The front of a robot turret's top opening is closed by a steel plate that stops 1.5 mm short of the casting, or 2.5 mm where the front wall leans. Spatter and dust must not enter by that gap, nor beside two motor leads.

Positions are from the waist axis, x forward and y left.

- The opening is the joined area of a 149 mm radius about the axis and a 116 mm radius about (45, 0). The wall on the second radius leans outward: it stands at 115 mm 3 mm below the plate, and at 117 mm level with the plate's underside. The opening ends at y = -62 on the right. A column fills everything beyond x = 58 and below y = 11.
- Behind x = 40 the plate rests on the casting's rim and needs no help.
- A sleeved power lead up to 6.5 mm thick and a 3.4 mm encoder lead rise at (118, 53) and (138, 53), through a notch in the plate, 14 mm wide and open to the front.
- The part hangs under the plate and comes off with it.
- No load but its own fit; welding fumes and some oil.
- Yearly need: 1,500.

This is a gap filler with an awkward outline and no height to speak of, so a flat sheet does it. I use 3 mm chloroprene rubber, which bears oil and weather, cut on a steel-rule die. One stroke gives outline and holes.

The outline follows the casting's opening but is 0.5 mm larger all round, with radii of 149.5 and 116.5 mm. The edge thus bridges the plate's gap, and is nipped where the casting is true to size. At the leaning front wall the nip is 1.5 mm at the sheet's underside and turns to a 0.5 mm gap at its top. But a wall of an iron sand casting this wide can stray by about 1 mm, which turns a 0.5 mm nip into a 0.5 mm gap. So once the plate is screwed down, its gap is filled with a bead of silicone sealant on top of the rubber; a knife frees it when the plate comes off. At the back the sheet starts at x = 38, 2 mm behind the place where the plate finds the rim. The sheet also closes the plate's notch, leaving only holes of 6 and 3 mm for the leads. These are 0.5 mm smaller than the thickest power lead and 0.4 mm smaller than the encoder lead, so that the rubber grips: a 4 mm hole would leave 0.3 mm of air all round the encoder lead, and one of 6.5 mm would at best touch the power lead. A knife cut forward from each hole to the edge, inside the notch, lets the leads in at fitting. Leads thicker than their holes hold the cuts slightly open, and a power lead under 6 mm would stand loose, so the sealant also covers the cuts and rings both leads; there it is pulled off by hand, as a knife could nick the leads. Glue under the plate holds it.

The part in build123d (millimetres):

```python
"""Tub seal. Glued under the cover's front, it closes the gap to the casting. The knife cuts from its holes to the edge are not drawn"""

import math
from typing import NamedTuple
from build123d import *

FRONT = Vector(1, 0, 0)
LEFT = Vector(0, 1, 0)
UP = Vector(0, 0, 1)
CUT = Mode.SUBTRACT
PITCH = {3: 0.5, 4: 0.7, 5: 0.8, 6: 1, 8: 1.25, 10: 1.5, 12: 1.75, 16: 2}
STOCK = 3
LEAD_IN = 0.5
RAMP, RAMP_ANGLE = 2.5, 20  # the lead-in of a bore that an O-ring enters


class Holes(NamedTuple):
    """Like holes, from points on a face that looks toward out. spot: diameter and height of a counterbore above them."""
    points: list
    out: Vector
    d: float
    depth: float
    kind: str = "drilled"  # or "tapped" (blind), "tapped through", "reamed", "passage" (it ends in the drill's point)
    spot: tuple = ()
    fine: float = 0  # the pitch of a fine thread

    @property
    def pitch(self):
        return self.fine or PITCH[self.d]


class Seat(NamedTuple):
    """A stepped bore from a point on a face: (diameter, depth) for each step. stock: the metal cleared above that face."""
    at: tuple
    out: Vector
    steps: list
    stock: float = STOCK + 1
    sealed: float = 0  # the diameter of the step that an O-ring enters


class Flat(NamedTuple):
    """A milled face or pocket floor: an outline on a plane, cleared to the height stock toward out."""
    on: Plane
    out: Vector
    circles: list
    stock: float = STOCK + 1


def facing(at, out, x_dir=None):
    """The plane through a point that looks toward out."""
    return Plane(at, x_dir=x_dir or (LEFT if abs(out.X) > 1e-6 else FRONT), z_dir=out)


LIP_NIP = 0.5  # the cast wall can stray by more, so sealant fills the cover's gap above the rubber
TUB_R, TUB_TOP, TUB_WALL, TOP_COVER_CORNER = 156, 288, 7, (40, -80)
NOSE_CENTRE, TUB_NOSE = 45, [(250, -12), (390, 80)]  # height, overhang in front
SHOULDER_MOTOR_Y = 8
TUB_CORNER, COLUMN_FACE = (58, -62), SHOULDER_MOTOR_Y + STOCK  # the column's back and the opening's right edge; the column's left face
TUB_SEAL_T = 3
TUB_LEADS = [(118, 53, 6), (138, 53, 3)]  # x, y, hole: smaller than the leads of up to 6.5 and of 3.4, to grip them


def band_arcs(circles):
    """The way of a band laid anticlockwise round circles (u, v, r): start, middle and end of the arc on each. A negative r is a hollow."""
    normals = [math.atan2(b[1] - a[1], b[0] - a[0]) - math.acos((a[2] - b[2]) / math.dist(a[:2], b[:2]))
               for a, b in zip(circles, circles[1:] + circles[:1])]
    arcs = []
    for k, (u, v, r) in enumerate(circles):
        sweep = (normals[k] - normals[k - 1]) % math.tau - (math.tau if r < 0 else 0)
        arcs.append([(u + r * math.cos(normals[k - 1] + f * sweep), v + r * math.sin(normals[k - 1] + f * sweep)) for f in (0, 0.5, 1)])
    return arcs


def outline(circles, on=Plane.XY):
    """A sketch of arcs joined by their tangents."""
    arcs = band_arcs(circles)
    with BuildSketch(on) as sketch:
        with BuildLine():
            for arc, following in zip(arcs, arcs[1:] + arcs[:1]):
                ThreePointArc(*arc)
                Line(arc[2], following[0])
        make_face()
    return sketch.sketch


def polygon(points, on=Plane.XY):
    """A sketch through points (u, v), rounded where one has a radius as well."""
    with BuildSketch(on) as sketch:
        with BuildLine():
            Polyline(*(p[:2] for p in points), close=True)
        make_face()
        for u, v, r in (p for p in points if len(p) == 3):
            fillet(sketch.vertices().sort_by_distance((u, v, 0))[0], r)
    return sketch.sketch


def turn(profile, on=Plane.XY, mode=Mode.ADD):
    """Revolves a half section (radius, height) about the plane's normal."""
    revolve(polygon(profile, Plane(on.origin, x_dir=on.x_dir, z_dir=-on.y_dir)), Axis(on.origin, on.z_dir), mode=mode)


def pad(circles, on, out, height, taper=0, mode=Mode.ADD):
    """Extrudes an outline toward out; it narrows by the draft angle taper."""
    face = outline(circles, on).face()
    extrude(face if face.normal_at().dot(out) > 0 else -face, height, taper=taper, mode=mode)


def cut_profile(cut):
    """The half section of what a seat or a hole takes away."""
    if isinstance(cut, Seat):
        points, top = [(0, cut.stock)], cut.stock
        for d, depth in cut.steps:
            wide, deep = (RAMP * math.tan(math.radians(RAMP_ANGLE)), RAMP) if d == cut.sealed else (LEAD_IN, LEAD_IN)
            points += [(d / 2 + wide, top), (d / 2, top - deep)] if depth and depth + top > 2 * LEAD_IN else [(d / 2, top)]
            points.append((d / 2, top := -depth))
        return points + [(0, top)]
    points = [(0, cut.spot[1]), (cut.spot[0] / 2, cut.spot[1]), (cut.spot[0] / 2, 0)] if cut.spot else [(0, 0)]
    points += [(cut.d / 2, 0), (cut.d / 2, -cut.depth)]
    if cut.kind != "tapped":
        return points + [(0, -cut.depth - 0.3 * cut.d * (cut.kind == "passage"))]
    core, bottom = (cut.d - cut.pitch) / 2, -cut.depth - 3 * cut.pitch
    return points + [(core, -cut.depth), (core, bottom), (0, bottom - 0.36 * core)]


def cutter(cut):
    with BuildPart() as tool:
        turn(cut_profile(cut), Plane.XY.rotated((0, 0, 10)))
    return tool.part


def machine(*cuts):
    """Cuts faces, seats and holes from the piece in hand."""
    for cut in cuts:
        if isinstance(cut, Flat):
            pad(cut.circles, cut.on, cut.out, cut.stock, mode=CUT)
        else:
            tool = cutter(cut)
            add([facing(at, cut.out).location * tool for at in ([cut.at] if isinstance(cut, Seat) else cut.points)], mode=CUT, clean=False)


def through(points, d, top, depth=None, kind="drilled", spot=()):
    """Holes down from the level top, at points (x, y)."""
    return Holes([Vector(*tuple(p)[:2], top) for p in points], UP, d, depth or top, kind, spot)


def tub_opening(back, gap):
    """The front of the tub's opening at half the seal's height, from x = back, less a gap on every side but the back."""
    (low, under), (high, over) = TUB_NOSE
    inner = TUB_R - TUB_WALL - gap
    with BuildSketch() as opening:
        Circle(inner)
        with Locations((NOSE_CENTRE, 0)):
            Circle(inner - NOSE_CENTRE + under + (over - under) * (TUB_TOP - TUB_SEAL_T / 2 - low) / (high - low))
        with Locations((back, TUB_CORNER[1] + gap)):
            Rectangle(2 * TUB_R, 2 * TUB_R, align=Align.MIN, mode=Mode.INTERSECT)
        with Locations((TUB_CORNER[0] - gap, COLUMN_FACE + gap)):
            Rectangle(2 * TUB_R, 2 * TUB_R, align=(Align.MIN, Align.MAX), mode=CUT)
    return opening.sketch


opening = tub_opening(TOP_COVER_CORNER[0] - 2, -LIP_NIP)
with BuildPart() as seal:
    extrude(opening, TUB_SEAL_T, dir=UP)
    machine(*(through([lead], lead[2], TUB_SEAL_T) for lead in TUB_LEADS))

result = seal.part
```
